A toy robot's arm turns endlessly on this part, in 15 degree clicks. Along the shoulder axis, from the arm's middle inward, a torso wall with a 9.85 mm bore lies at 11.3 to 14.8 mm; a sprung ring with 24 face teeth, 10 mm outside and 5.5 mm in the bore, pushes outward at 17.3 mm; its spring, 6 mm inside, ends at 28 mm on a cap with a flatted bore, held by a 2.6 mm screw; and the arm, leaning out 14 degrees, has two halves that close to 7.12 mm, in a space 15.6 to 14.6 mm wide from 5.4 to 19 mm below the axis, crossed by a 5.2 mm boss 9.2 mm down. It bears 76 N from the spring, 0.5 N·m about the axis and 20 N sideways on a hand 100 mm below; 200,000 a year are needed.

The worst load is the sideways knock: 20 × 100 = 2,000 N·mm, bending the part where it passes the torso wall. There it is 9.6 mm thick with a bore of about 4.2 mm, so 2,000 / 84 = 24 MPa. Acetal takes that and slides well on the torso and the ring.

Collars of 11.5 mm on both sides of this neck trap it when the torso closes. The inner one carries the 24 teeth, moulded in its face.

A 5.05 mm stem runs on through ring and spring. It ends in two flats, 4 mm apart, so the spring's cap turns with it and cannot undo its screw.

The foot leans 14 degrees with the arm. It is 7.2 mm thick, so the arm's halves pinch it by 0.04 mm on each side. An I section keeps its walls at 1.8 mm, and a slot passes the screw boss. Slides along the axis form stem, teeth and bores.

CAD program (build123d, mm):

```python
"""Shoulder pivot. About the arm's origin, along the shoulder axis; its foot leans with the arm, and its stem carries the detent's ring and spring."""

import math
from collections import namedtuple
from functools import cache
from build123d import *

X = Vector(1, 0, 0)
Z = Vector(0, 0, 1)
STANDING = (Align.CENTER, Align.CENTER, Align.MIN)
ADD, CUT, KEEP = Mode.ADD, Mode.SUBTRACT, Mode.INTERSECT
DRAFT = 0.6
Screw = namedtuple("Screw", "d long head high pilot clear well boss")
LARGE = Screw(2.6, 10, 4.9, 2.2, 2.1, 2.9, 5.5, 5.2)
ARM_X, SPLAY = 48.3, 14
SHOULDER_SCREW_Z = -9.2
CLICKS = 24
CLICK_D = 10
CLICK_BORE = 5.5
CLICK_HIGH = 0.55
RING_T = 3
SPRING_FITTED = 7.7
STEM_D = 5.05
STEM_KEY = (4, 3.2)
SHOULDER_CLICK_X, PIVOT_GROOVE, PIVOT_D, PIVOT_NECK, PIVOT_BORE = 31, (33.5, 37.2), 11.5, 9.6, (4.1, 5.6)
FOOT = [(7.2, -17.5, 1), (7.6, -14.2, 0), (7.7, -5.4, 0), (7.7, 1.5, 1), (4, 6.9, 1)]
FOOT_T = 7.2
FOOT_WALL = 1.8


def rounds(points, way, d, length, draft=0.0, mode=ADD):
    """Round posts or holes from each point along way; they widen by the draft."""
    with Locations(*[Plane(Vector(p), z_dir=way).location for p in points]):
        if draft:
            Cone(d / 2, d / 2 + length * math.tan(math.radians(draft)), length, align=STANDING, mode=mode)
        else:
            Cylinder(d / 2, length, align=STANDING, mode=mode)


def pilots(points, way, screw, depth):
    """Pilot holes with a lead-in; a long boss is cored on below its screw."""
    rounds(points, way, screw.pilot, depth, -DRAFT, CUT)
    rounds(points, way, screw.d + 0.1, 0.5, -30, CUT)


def flatted(d, flats):
    """A round section with two flats, toward x."""
    with BuildSketch() as sketch:
        Circle(d / 2)
        Rectangle(flats, 2 * d, mode=KEEP)
    return sketch.sketch


def outline(corners, both=True, grow=0.0):
    """A sketch through corners (x, y, radius); both: they are one side of it."""
    corners = [*corners, *[(-c[0], *c[1:]) for c in corners[::-1] if both]]
    with BuildSketch() as sketch:
        Polygon(*[c[:2] for c in corners], align=None)
        if grow:
            offset(amount=grow, kind=Kind.INTERSECTION)
        for x, y, r in (c for c in corners if len(c) > 2 and c[2] and c[2] + grow > 0.1):
            fillet(sketch.vertices().sort_by_distance((x, y, 0))[0], r + grow)
    return sketch.sketch


SHOULDER_SPRING_X = SHOULDER_CLICK_X - RING_T - SPRING_FITTED
SHOULDER_POST = Vector(0, 0, SHOULDER_SCREW_Z)


@cache
def click_grooves():
    """Cuts radial teeth about z = 0 in what lies below; a groove lies on +x."""
    slope, side = CLICK_HIGH / CLICK_D, math.tan(math.pi / CLICKS)
    ends = [Wire.make_polygon([(r, 0, -slope * r), (r, 2 * side * r, 3 * slope * r), (r, -2 * side * r, 3 * slope * r)]) for r in (CLICK_BORE / 2 - 1, CLICK_D / 2 + 0.6)]
    with BuildPart() as grooves:
        with PolarLocations(0, CLICKS):
            add(Solid.make_loft(ends, ruled=True))
    return grooves.part


def clicks(plane, bore, deep):
    """A toothed tube: its teeth lie about the plane and point along it."""
    with BuildPart() as tube:
        rounds([(0, 0, -deep)], Z, CLICK_D, deep + CLICK_HIGH / 2 + 0.01)
        add(click_grooves(), mode=CUT)
        Hole(bore / 2)
    return plane * tube.part


def foot_slot(depth):
    """The way of the shoulder's screw boss through the pivot's foot: it is drawn along the shoulder axis, and so is long across it."""
    wide, middle = LARGE.boss + 0.2, SHOULDER_POST.rotate(Axis.Y, -SPLAY)
    with BuildPart() as slot:
        with BuildSketch(Plane.YZ.offset(middle.X - FOOT_T / 2 - 1.2)):
            with Locations((0, middle.Z)):
                SlotOverall(wide + FOOT_T * math.sin(math.radians(SPLAY)), wide, 90)
        extrude(amount=depth, taper=-DRAFT)
    return slot.part


teeth_x, stem_end, neck0, neck1 = (x - ARM_X for x in (SHOULDER_CLICK_X, SHOULDER_SPRING_X, *PIVOT_GROOVE))
reach, key_end = max(c[0] for c in FOOT) + 0.2, stem_end - STEM_KEY[1]
lean, inner = reach * math.tan(math.radians(DRAFT)), FOOT_T / 2 - FOOT_WALL
section = [(inner - lean, -FOOT_WALL / 2), (inner, -reach), (FOOT_T / 2 - lean, -reach), (FOOT_T / 2, 0), (FOOT_T / 2 - lean, reach), (inner, reach), (inner - lean, FOOT_WALL / 2)]
with BuildPart() as foot:
    extrude(outline(section), 20, both=True)
    extrude(Plane.YZ * outline(FOOT), FOOT_T, both=True, mode=KEEP)
with BuildPart() as pivot:
    for d, start, end in ((PIVOT_D, neck1, -inner - 0.2), (PIVOT_NECK, neck0 - 1, inner + 0.2)):
        with BuildPart():
            rounds([X * start], X, d, FOOT_T - start)
            split(bisect_by=Plane((0, 0, 0), z_dir=X.rotate(Axis.Y, -SPLAY)).offset(end), keep=Keep.BOTTOM)
    add(foot.part.rotate(Axis.Y, -SPLAY))
    rounds([X * neck0], -X, PIVOT_D, neck0 - teeth_x - 0.5)
    add(clicks(Plane((teeth_x, 0, 0), x_dir=-Z, z_dir=-X), STEM_D - 1, neck0 - teeth_x))
    rounds([X * stem_end], X, STEM_D, neck0 - stem_end, DRAFT)
    extrude(Plane.YZ.offset(stem_end) * flatted(STEM_D, STEM_KEY[0]), STEM_KEY[1], dir=-X, taper=DRAFT)
    for d, start in zip(PIVOT_BORE, (neck0, neck1 + 1)):
        rounds([X * start], X, d, FOOT_T - start, DRAFT, CUT)
    pilots([X * key_end], X, LARGE, teeth_x - key_end + 0.5)
    add(foot_slot(2 * FOOT_T), mode=CUT)

result = pivot.part
```
